A mower's deck slides on two vertical posts, and each post's guide sleeve hangs in one of these housings, which joins it to the frame; 600 are needed a year. Taking the underside of the frame's arm as datum, the 30 mm square arm meets the housing from 0 to 30 mm up, and a 66 mm ring, 6 mm thick, is welded on top with its upper face at 82; the sleeve's 40 mm body hangs 84 mm below that face and may shift 0.5 mm sideways, and four M5 screws on a 50 mm circle, on the diagonals, come 2 mm through the ring. The post brings in up to 97 N·m, the raised deck stops 7 mm below the datum, and wet clippings are all around.

Square tube suits this better than round. A round tube that just cleared the 40 mm sleeve would stand in the way of the screws, whose outer edges lie 27.5 mm from the axis. In a square tube they come down into the corners.

I take 50 × 50 × 4 tube in S235. Its inside is 42 mm wide, which leaves 1 mm on each side of the sleeve, twice its shift. The tube's own weld seam can stand 1 mm or more proud in there, so it is ground flush before the ring goes on. The flat outer face gives the 30 mm arm a plain fillet weld along its top and both sides. Underneath, the arm is flush with the housing's end, so the seam there is a flat bead across the joint; the 7 mm down to the raised deck leaves room for it.

In bending, the section sees about 97,000 / 10,000 = 10 MPa, so room and welding set the size, not strength. The length is 76 mm, from the arm's underside to the ring. Both ends are plain saw cuts. The inside is powder coated with the frame, since bare steel would rust among the wet clippings; a coat of 0.1 mm still leaves 0.4 mm beside a sleeve that has shifted fully. Only the screws' threads are plugged.

The part in build123d (millimetres):

```python
"""Guide housing."""

from build123d import *

TUBE, TUBE_WALL, TUBE_R = 30, 3, 4
HOUSING = 50
HOUSING_WALL = 4
HOUSING_R = 6
HOUSING_H = 76


def tube_section(size=TUBE, wall=TUBE_WALL, r=TUBE_R):
    with BuildSketch() as section:
        RectangleRounded(size, size, r)
        RectangleRounded(size - 2 * wall, size - 2 * wall, r - wall, mode=Mode.SUBTRACT)
    return section.sketch


with BuildPart() as housing:
    extrude(tube_section(HOUSING, HOUSING_WALL, HOUSING_R), HOUSING_H)

result = housing.part
```
